A thin steel cover strip runs the length of our linear module and must be held at both ends. Design the piece that holds it.

The strip is 90 mm wide and 0.2 mm thick. It lies on top of the end plate, which is 13 mm deep, and covers the 11 mm nearest the base. The plate has two M3 threads, 64 mm apart across and 6 mm outward from the base's end. Above them the strip has slots, 6.4 mm along and 3.4 mm wide, because its length is only settled at assembly. It must then stay where it was set while the carriage drags lightly on it.

If the carriage overruns, its hood can pass 1.8 mm above the strip, over the clamp's inner 3.5 mm. The clamp is in plain view, in workshop air. 2,000 a year.

The slots let the strip slide, so friction has to hold it. An M3 button head, 5.7 mm across, would catch only about 1 mm of strip on each side of a slot. A flat bar under both heads bridges the slots and presses on a wider ring of strip round each screw. It is too thin to press hard between the screws, but there it only has to cover the strip.

The bar is 90 × 11 mm, the same as the strip's end when the screws sit in the middle of the slots. Set fully outward, the strip shows about 1.5 mm past the bar; that still lies on the plate and is too short to lift. At 1 mm thick it stands 0.8 mm below the hood's path.

The two 3.4 mm holes lie 6 mm from the inner edge, to match the threads. The corners have a 0.5 mm radius.

Stainless 304 needs no coating. The part is flat, so it is laser-cut with no tool to pay for, then tumbled to take off the burr that would mark the strip.

The part in CadQuery (millimetres):

```python
"""Strip clamp."""

import cadquery as cq

STRIP_W = 90
CLAMP_W = 11
CLAMP_T = 1
CLAMP_SCREW_X = 6
CLAMP_SCREW_Y = 32
CLEARANCE = {3: 3.4, 5: 5.5}
SIDES = (-1, 1)

clamp = (
    cq.Workplane("XY")
    .box(CLAMP_W, STRIP_W, CLAMP_T, centered=(True, True, False))
    .edges("|Z")
    .fillet(0.5)
    .translate((-CLAMP_W / 2, 0, 0))
)
screw_holes = (
    cq.Workplane("XY")
    .pushPoints([(-CLAMP_SCREW_X, s * CLAMP_SCREW_Y) for s in SIDES])
    .circle(CLEARANCE[3] / 2)
    .extrude(CLAMP_T)
)

result = clamp.cut(screw_holes)
```
